A battery stands on edge on the lid of a box that is carried right round a pipe, so it also hangs upside down. Your part keeps it there. The battery is 305 mm long, 139 mm high and 44 mm thick and weighs about 1.2 kg.

Datum: the middle of its underside, x along its length, y towards the middle of the lid. The lid takes two 3.5 mm tapping screws at (±40, 34). Along its outer edge it has a lip up to 18 mm high, between x = −58 and 58, close against the battery. The battery's outer face has two M3 inserts at x = ±15, 19 mm up; the lip dips to 6 mm there. Two upright straps outside the battery, with their corner pieces, leave 126 mm free between them. Expect rain, knocks and −20 °C. Forty a year.

Upside down, the battery's 12 N hang on this part, so it goes over the top like a saddle. The inner wall runs down to the lid and ends in a foot with the two tapping screws. The outer wall is held to the battery by two M3 screws, which also stop it sliding lengthwise.

The saddle is 119 mm wide, which fits between the straps. Its walls are 2.5 mm thick and stand 0.2 mm off the battery on each side, close enough to stop it rattling. The outer wall ends 25 mm above the lid to clear the lip. Only two narrow tabs reach further down, to the M3 inserts, where the lip is low.

It could be folded from sheet, but the tabs and the close fit on three sides come free when it is printed. PA12 is tough enough for knocks, does not scratch the battery's case and needs no tool at 40 a year.

CAD program (CadQuery, mm):

```python
"""Holster. About the middle of the battery's underside; the foot looks toward +y."""

import cadquery as cq

CLEAR = {3: 3.4, 4: 4.5, 5: 5.5, 6: 6.6, 8: 9.0}
WALL = 2.5
BATTERY = (305, 139, 44)
BATTERY_Y = 155
BATTERY_LOCK = (15, 50.5)
HOLSTER_W, HOLSTER_HEM, HOLSTER_FOOT, HOLSTER_SCREWS = 119, 25, 18, (40, 121)

HOLSTER_IN = BATTERY[2] / 2 + 0.2

out, top = HOLSTER_IN + WALL, BATTERY[1]
lock_z = top / 2 - BATTERY_LOCK[1]
locks = [(side * BATTERY_LOCK[0], lock_z) for side in (-1, 1)]
screws = [(side * HOLSTER_SCREWS[0], BATTERY_Y - HOLSTER_SCREWS[1]) for side in (-1, 1)]

holster = (
    cq.Workplane("YZ")
    .polyline([(-out, HOLSTER_HEM), (-HOLSTER_IN, HOLSTER_HEM), (-HOLSTER_IN, top), (HOLSTER_IN, top), (HOLSTER_IN, 0), (out + HOLSTER_FOOT, 0),
               (out + HOLSTER_FOOT, WALL), (out, WALL), (out, top + WALL), (-out, top + WALL)])
    .close()
    .extrude(HOLSTER_W / 2, both=True)
)
holster = (
    holster.edges("|X")
    .edges(cq.selectors.BoxSelector((-1, -HOLSTER_IN - 1, top - 1), (1, HOLSTER_IN + 1, top + 1)))
    .fillet(1)
)
holster = holster.edges("|X").edges(cq.selectors.NearestToPointSelector((0, out, WALL))).fillet(3)
holster = holster.edges("|X and >Z").fillet(4)

lugs = (
    cq.Workplane("XZ", origin=(0, -out, 0))
    .pushPoints(locks)
    .circle(4.5)
    .extrude(-WALL)
    .pushPoints(locks)
    .rect(9, HOLSTER_HEM - lock_z + 1, centered=(True, False))
    .extrude(-WALL)
)
lock_holes = cq.Workplane("XZ", origin=(0, -out, 0)).pushPoints(locks).circle(CLEAR[3] / 2).extrude(-WALL)
screw_holes = cq.Workplane("XY").pushPoints(screws).circle(4 / 2).extrude(WALL)

result = holster.union(lugs).cut(lock_holes).cut(screw_holes)
```
